The left wall of a robot's cap carries one of the cap's two pivots and a sideways peak. The cap is a glued box that a small servo inside it tips. Datum: middle of the wall's lower edge, y to the rear, z up, in mm.

- End walls: 1.5 thick, outer faces at y = ±44, with openings 7.2 high centred at z = 12 and 26.
- Top: 1.5 thick, upper face at z = 38, with fingers 7.6 wide at y = ±7.6 and ±22.8.
- Pivot: a fixed bush, 5 in diameter and 2 long, at (26, 22). A fixed cheek stands 0.3 inside the wall, and a screw with a 5.5 mm head clamps the bush to it from outside.
- Peak: up to 10 g, reaching 56 out. Its fingers are 7.6 wide and 2.5 thick, at the lower edge and the same y as the top's.
- A driver must reach the servo's centre screw, with a 4 mm head, at (−8, 17.5) from outside.
- If someone holds the cap and the servo stalls, allow its full push of 13 N on the pivots.
- It should add little weight. Yearly need: 50.

Weight decides the gauge, so the wall is 1.5 mm card, which also ends flush with its neighbours. It is laser-cut.

The question is whether so thin a wall can be a bearing. If this side took all 13 N, the bush would press on 5 × 1.5 mm, or 1.7 MPa. I accept that for a load that comes only when someone holds the cap. The hole is 5.2 mm. The 2 mm bush is longer than the wall and the 0.3 mm gap together, so 0.2 mm remains and the wall is not clamped.

Four notches in the lower edge, 7.8 × 2.5 mm, take the peak's fingers. Four more of 7.8 × 1.5 mm in the upper edge take the top. A 4.6 mm hole lets the servo's centre screw and its driver through, so the servo can be changed without opening the glued box.

CAD program (CadQuery, mm):

```python
"""Cap left, drawn flat: x is the brief's y, y is its z, and z runs outward from the wall's inner face."""

import cadquery as cq

T = 2.5  # the peak
PLY = 1.5  # the cap's box, this wall included
PLAY = 0.2  # a notch or slot is this much wider than its finger
DRIVER_WAY = 4.6  # passes the head of the servo's centre screw, and the driver
FINGERS = 4  # along each level edge of body, head and cap
CAP_D = 88
CAP_H = 38
CAP_FINGER, CAP_FINGER_Z = 7.6, 7
CAP_PIVOT_Y, CAP_PIVOT_Z = 26, 22  # in the cap
CAP_BUSH = (5, 3.2, 2)  # outside, bore, length: the cap turns on two spacers that 2.9 mm tapping screws clamp to the cheeks
CAP_SERVO = (19.5, -8, 17.5)


def level_notches(level_z, t):
    """A row of notches for the fingers along one level edge."""
    return (
        cq.Workplane("XY", origin=(0, level_z, 0))
        .rarray(2 * CAP_FINGER, 1, FINGERS, 1)
        .rect(CAP_FINGER + PLAY, t)
        .extrude(PLY)
    )


# fingers into both ends
uprights = (
    cq.Workplane("XY", origin=(0, CAP_H / 2, 0))
    .rarray(1, 2 * CAP_FINGER_Z, 1, 2)
    .rect(CAP_D, CAP_FINGER_Z)
    .extrude(PLY)
)

panel = (
    cq.Workplane("XY")
    .center(0, CAP_H / 2)
    .rect(CAP_D - 2 * PLY, CAP_H)
    .extrude(PLY)
    .union(uprights)
    .cut(level_notches(CAP_H - PLY / 2, PLY))
    .cut(level_notches(T / 2, T))
)

pivot = (
    cq.Workplane("XY")
    .center(CAP_PIVOT_Y, CAP_PIVOT_Z)
    .circle((CAP_BUSH[0] + PLAY) / 2)
    .extrude(PLY)
)
# to the servo's hub screw
driver_way = (
    cq.Workplane("XY")
    .center(*CAP_SERVO[1:])
    .circle(DRIVER_WAY / 2)
    .extrude(PLY)
)

result = panel.cut(pivot).cut(driver_way)
```
